The suction inlet of a floor robot is a separate part dropped into the base from above. Zero is the top of three screw bosses, 14.5 mm above the floor; the slot's centre is the origin in plan. The bosses stand at x = -27, 0 and 27, y = -14.5, with 1.7 mm pilots. The base's pan lies between -6.5 and -4.9 and has an opening of 58.3 x 12.3 mm, bowed in front. A rubber scraper 64 long hangs through a slot in the pan, 1.5 mm wide, at y = -8.8; its head, 3.6 mm wide, lies on the pan, reaches up to -3.3 and must be clamped. Above, the dust bin's inlet of 55.2 x 9.2 seals through a foam ring that reaches 3.6 mm outside a 55 x 9 slot, pressing with about 1.4 N. Air flows at 1.6 l/s. Stay at least 2 mm off the floor. 200,000 a year.

Three jobs meet here: lead the air up, carry the foam and hold the scraper. One ABS moulding does all three.

A duct with 1.5 mm walls drops from the flange to 12 mm below it, 2.5 mm off the floor. Its bore continues the bin's inlet, with about 440 mm² at the tip, so the air enters at 1.6 l/s / 440 mm² = 3.6 m/s. The duct fits the pan's opening with about 0.1 mm round it. That locates the front, so screws are needed only behind.

The flange is 68 x 27 x 1.5 mm and gives the foam a flat land on all sides. Under it a rib 64 mm long reaches down to -3.5, which squeezes the scraper's head by 0.2 mm along its whole length when the three screws are driven. The rib stands at y = -10.1, where the head's rear edge lies on the firm pan behind the slot. Right over the slot, at y = -8.8, it would press half on the pan in front, which is only a strip 1.9 mm wide, 1.6 thick and some 55 long and sags by 0.2 mm under about 0.7 N. So the scraper needs no fixing of its own. Duct and rib taper downward, so the part draws straight.

CAD program (OpenSCAD, mm):

```openscad
// Mouth.

$fn = 96;

WALL = 1.6;
THIN = 1.5;
CORE_DRAFT = 0.6;
LEAD = 0.3;  // lead-in of bores and spigots
SMALL_CLEAR_D = 2.5;
BASE_Z = 8;
FLOOR_Z = BASE_Z + WALL;
MOUTH_Y = 28;
MOUTH_W = 55;
MOUTH_D = 9;
MOUTH_Z = 2.5;
MOUTH_SEAT_Z = 14.5;
MOUTH_SCREWS = [[-27, -14.5], [0, -14.5], [27, -14.5]];
LIP_Y = 19.2;
LIP_L = 64;
LIP_HEAD = [3.6, 1.6];

eps = 0.01;
tip = MOUTH_Z - MOUTH_SEAT_Z;
lip = LIP_Y - MOUTH_Y;

function lean(height, draft) = abs(height) * tan(draft);

module plate(w, d, r) {
    offset(r = r) square([w - 2 * r, d - 2 * r], center = true);
}

// The suction slot: straight behind, bowed in front.
module mouth_outline(grow = 0, bow = 3, steps = 48) {
    x = MOUTH_W / 2 + grow;
    rear = -MOUTH_D / 2 - grow;
    front = MOUTH_D / 2 + grow;
    bow_r = (x * x + bow * bow) / (2 * bow);
    half = asin(x / bow_r);
    round_r = 1.2 + grow;

    offset(r = round_r) offset(delta = -round_r)
        polygon([
            [-x, rear],
            [x, rear],
            for (i = [0 : steps])
                let (a = half * (1 - 2 * i / steps))
                [bow_r * sin(a), front - bow_r + bow_r * cos(a)]
        ]);
}

// Extrudes a convex outline from z0 down to z1; its draft narrows it toward z1.
module prism(z0, z1, draft) {
    hull() {
        translate([0, 0, z0 - eps])
            linear_extrude(eps) children();
        translate([0, 0, z1])
            linear_extrude(eps) offset(delta = -lean(z1 - z0, draft)) children();
    }
}

// A through hole from z0 down to z1 with a lead-in at its mouth, z0.
module bore(d, z0, z1, lead = LEAD) {
    translate([0, 0, z1 - eps])
        cylinder(d = d, h = z0 - z1 + 2 * eps);
    translate([0, 0, z0 - lead])
        cylinder(r1 = d / 2, r2 = d / 2 + lead + eps, h = lead + eps);
}

module make_mouth() {
    difference() {
        union() {
            translate([0, -4.5, 0])
                linear_extrude(THIN) plate(LIP_L + 4, 27, 3);
            prism(0, tip, CORE_DRAFT) mouth_outline(THIN + 0.1);
            // The rib that squeezes the head of the scraper (LIP) onto the firm pan behind its slot
            translate([0, lip - 1.3, 0])
                prism(0, FLOOR_Z + LIP_HEAD[1] - 0.2 - MOUTH_SEAT_Z, CORE_DRAFT)
                    square([LIP_L, 1.3], center = true);
        }
        prism(THIN + eps, tip - eps, CORE_DRAFT) mouth_outline(0.1);
        for (at = MOUTH_SCREWS)
            translate(at) bore(SMALL_CLEAR_D, THIN, 0);
    }
}

make_mouth();
```
